A robot's forearm is rolled by a servo motor through a toothed belt. This part carries the motor on the elbow's rear face and lets the belt be fitted and tightened.

Datum: forearm axis on the elbow's rear face; y toward the motor.

- Motor: 60 mm square, 1.6 kg, spigot 50 × 3 mm, clearance holes for four M5 screws on a 70 mm circle, shaft pointing into the elbow. It works at y = 94.5.
- The belt has a fixed length. It slips over its flanged pulleys when the motor comes 6 mm nearer, and needs up to 1 mm the other way for tension.
- Elbow: M5 threads at x = ±36.5, y = 60 and 86; face about 86 mm wide at the motor's axis, with a round top of 43 mm radius; a pulley opening of 54 mm round the motor's axis, to be covered.
- A belt cover, fitted later, ends at y = 51.
- Motor peak 3.8 N m on a pulley of 38 mm pitch diameter.
- 60 a year.

Motor and plate move as one, so the adjustment belongs in the plate. Its four slots let it come 7 mm nearer to slip the belt on, and go out 1 mm to tighten it. The 7 mm needs the belt cover's place to be free, which it is until the belt is on.

At peak the belt's two strands differ by 3.8 / 0.019 = 200 N. With the slack one kept at an eighth of the tight one, together they pull the motor with about 260 N. Four M5 screws clamp the plate against that: at 3 kN each and a friction of 0.15 they hold 4 × 3000 × 0.15 = 1800 N. I mill it from 6061-T6, 8 mm thick. That gives the motor's M5 threads 1.6 diameters and keeps the plate flat under the pull. It is tumbled and anodised.

The plate is 84 mm wide, within the width of the elbow's face, and runs from y = 52 to 136. It covers the pulley opening in every position. The slots lie at x = ±36.5, so the screw heads pass the 60 mm motor with 2 mm to spare. The spigot's bore goes right through and lets the shaft and pulley in. The upper corners have a 32 mm radius and stand 3 to 4 mm past the elbow's round top, where the plate needs no support.

The model, in CadQuery:

```python
"""J4 plate. Carries the J4 motor; its slots give the slack to slip the belt on, and set its tension; z = 0 lies on the elbow."""

import cadquery as cq

CLEAR = {5: 5.5}
LEAD_IN = 0.5
MOTOR_400 = dict(pilot=50, circle=70, m=5)
J4_BELT = dict(centres=94.5)  # HTD 5M, 340 long
J4_PLATE = dict(t=8, w=84, foot=52, top=136, screws=((36.5, 60), (-36.5, 60), (36.5, 86), (-36.5, 86)), slack=7, take_up=1)

s = J4_PLATE
motor = (0, J4_BELT["centres"], -s["t"])

plate = (
    cq.Workplane("XY")
    .center(0, (s["foot"] + s["top"]) / 2)
    .rect(s["w"], s["top"] - s["foot"])
    .extrude(-s["t"])
    .edges("|Z and <Y").fillet(2)
    .edges("|Z and >Y").fillet(32)
)

# A bore for a spigot or bearing, with its lead-in.
plate = (
    plate.faces("<Z").workplane(origin=motor)
    .cskHole(MOTOR_400["pilot"], MOTOR_400["pilot"] + 2 * LEAD_IN, 90)
)

# A bolt circle; it straddles the axes.
plate = (
    plate.faces("<Z").workplane(origin=motor)
    .polarArray(MOTOR_400["circle"] / 2, 45, 360, 4)
    .hole(MOTOR_400["m"])
)

slots = (
    cq.Workplane("XY", origin=(0, (s["slack"] - s["take_up"]) / 2, 0))
    .pushPoints(s["screws"])
    .slot2D(s["slack"] + s["take_up"] + CLEAR[5], CLEAR[5], 90)
    .extrude(-s["t"])
)

result = plate.cut(slots)
```
